Wires inside our outdoor substation cabinets need anchor points on the doors and outer walls. A screw there would pierce the skin and let rain in, so this part has to hold a cable tie without any hole through the sheet.

- Mounting faces: flat mild steel, 2 mm on the walls and 3 mm on the doors. The part goes on before they are coated.
- Tie: 4.8 mm wide, threaded by hand under the part and round the wire.
- Wire: lies along the part. The sizes are a 4.8 mm door bond, a 10 mm sleeved loom and a 13.3 mm earth lead.
- Load: the heaviest lead is 70 mm² copper, 455 mm long, so 0.07 × 455 × 8.9 = 280 g. On the crane, at twice its weight, that is about 6 N.

Insulation must not chafe on it, as the door bonds move whenever a door swings. Temperature is -45 to +40 °C. We need 2,400 a year.

The tie needs a tunnel on a wall that can't be drilled, so I make a small hat section and spot-weld its two feet to the sheet. It is DC01, 1 mm thick, which bends tightly and welds to both the 2 mm walls and the 3 mm doors.

The crown stands 6 mm high and leaves an opening 14 mm wide and 5 mm high, so a 4.8 mm tie threads through easily. Each foot has about 9 × 8 mm of flat for its weld. Overall the strip is 36 mm long and 8 mm wide.

Strength is no issue: 6 N in the middle of the crown gives 6 × 14 / 4 / 1.33 = 16 MPa.

The blank is laser-cut and bent over a mandrel, which suits 2,400 a year without a press tool. Tumbling takes off the edges that would cut a wire, and the powder coat goes on together with the cabinet's or door's.

The model, in FreeCAD:

```python
"""Tie bridge."""

import math

import FreeCAD as App
import Part
from FreeCAD import Vector

TIE_BRIDGE_L, TIE_BRIDGE_W, TIE_BRIDGE_T, TIE_BRIDGE_H, TIE_BRIDGE_SPAN = 36, 8, 1, 6, 14


def outline(points, radii):
    """The face within these points, each corner rounded to its radius."""
    corners = []
    for i, (point, radius) in enumerate(zip(points, radii)):
        if not radius:
            corners.append([point])
            continue
        back = (points[i - 1] - point).normalize()
        ahead = (points[(i + 1) % len(points)] - point).normalize()
        half = back.getAngle(ahead) / 2
        reach = radius / math.tan(half)
        middle = point + (back + ahead).normalize() * (radius / math.sin(half) - radius)
        corners.append([point + back * reach, middle, point + ahead * reach])

    edges = []
    for corner, following in zip(corners, corners[1:] + corners[:1]):
        if len(corner) == 3:
            edges.append(Part.Arc(*corner).toShape())
        edges.append(Part.LineSegment(corner[-1], following[0]).toShape())
    return Part.Face(Part.Wire(edges))


def beside(points, distance):
    """The line that runs this far to the left of a line of points."""
    ways = [(b - a).normalize() for a, b in zip(points, points[1:])]
    lefts = [Vector(-way.z, 0, way.x) for way in ways]
    return [p + (a + b) * (distance / (1 + a.dot(b))) for p, a, b in zip(points, lefts[:1] + lefts, lefts + lefts[-1:])]


def folded(points, thickness):
    """The section of bent sheet that lies to the left of the points; inside radii are one thickness."""
    lefts = [(b - a).cross(c - b).y < 0 for a, b, c in zip(points, points[1:], points[2:])]
    own = [0] + [thickness + thickness * left for left in lefts] + [0]
    other = [0] + [thickness + thickness * (not left) for left in lefts] + [0]
    return outline(points + beside(points, thickness)[::-1], own + other[::-1])


def make_tie_bridge():
    """Spot-welded where a screw would pierce the cabinet's skin; a wire lies along it, and the tie passes under its crown."""
    side = [(TIE_BRIDGE_L / 2, 0), (TIE_BRIDGE_SPAN / 2, 0), (TIE_BRIDGE_SPAN / 2, TIE_BRIDGE_H - TIE_BRIDGE_T)]
    points = [Vector(x, -TIE_BRIDGE_W / 2, z) for x, z in [(-x, z) for x, z in side] + side[::-1]]
    # the line is drawn at y = -W/2, so its neighbour must keep that y too
    return folded(points, TIE_BRIDGE_T).extrude(Vector(0, TIE_BRIDGE_W, 0))


result = make_tie_bridge()
Part.show(result)
```
